This part carries a front wheel of a robot vehicle and turns with it for steering. Take the wheel's axis, where it crosses the steering axis, as datum. Ball joints sit 70 mm above and 56 mm below; each ball with its spacers stands 11 mm to either side of its centre and is held by an M10 screw that reaches 18 mm further. A stub axle with an 18 mm seat sits in it crosswise, and its bearing collar, 23 mm wide, bears on a face 15 mm outboard. An 8 mm steering lever is fixed behind, between 22 and 30 mm up. The wheel's middle is 64 mm outboard. Bumps load it with 1.2 kN upward and a kerb with 620 N rearward. It must resist salt and spray. Make 120 a year.

The ball joints fix the height: 59 mm up and 45 down, so 104 mm in all. Between them a straight piece of square bar does the job, sawn from S355, which welds well to the lever.

A bump of 1.2 kN, 64 mm out, puts 77 N m on the two joints, 126 mm apart: 610 N at each. At the axle's bore that bends the bar with 43 N m. In 30 mm bar the 18 mm bore leaves 6 mm on each side, and the stress is 24 MPa. The kerb adds about 5 by plain bending. Its 620 N, 64 mm out, also twists the bar with 40 N m between the axle and the lever. That puts 1.65 kN into each 6 mm side, so 9 MPa of shear and up to 17 MPa more of bending. All together stays under 60 MPa, against a yield of 355.

Both ends are tapped M10, 21 mm deep. Even the lower drill point stops almost 9 mm short of the axle's bore. The bore is reamed and the threads are cut after the lever is welded, so that they stay true. Zinc plating protects it without filling the fits.

CAD program (CadQuery, mm):

```python
"""Upright."""

import math
import cadquery as cq


def tan(degrees):
    return math.tan(math.radians(degrees))


PITCH = {2.5: 0.45, 3: 0.5, 4: 0.7, 5: 0.8, 6: 1, 8: 1.25, 10: 1.5, 16: 2}
LEAD_IN = 0.5
TYRE_D = 420
AXLE_Z = TYRE_D / 2
BALL_Z = (154, 280)
BALL_THREAD = 21
BALL_W = 14
BALL_SPACER = 4
BALL_STAND = BALL_W / 2 + BALL_SPACER
UPRIGHT, SPINDLE_SEAT = 30, 18
UPRIGHT_ENDS = (BALL_Z[0] + BALL_STAND - AXLE_Z, BALL_Z[1] - BALL_STAND - AXLE_Z)


def tap(size, depth):
    """Blind threads, with the tap drill's hole and point beneath."""
    r, core, end = size / 2, (size - PITCH[size]) / 2, depth + 2.5 * PITCH[size]
    return (
        cq.Workplane("XZ")
        .polyline([(0, 0), (r, 0), (r, -depth), (core, -depth), (core, -end), (0, -end - core / tan(59))])
        .close()
        .revolve(360, (0, 0, 0), (0, 1, 0))
    )


low, high = UPRIGHT_ENDS
thread = tap(10, BALL_THREAD)
upright = (
    cq.Workplane("XY", origin=(0, 0, low))
    .box(UPRIGHT, UPRIGHT, high - low, centered=(True, True, False))
    .faces(">X")
    .workplane(origin=(0, 0, 0))
    .hole(SPINDLE_SEAT)
    .faces("<X or >X")
    .edges("%CIRCLE")
    .chamfer(LEAD_IN)
    .cut(thread.translate((0, 0, high)))
    .cut(thread.mirror("XY").translate((0, 0, low)))
)

result = upright
```
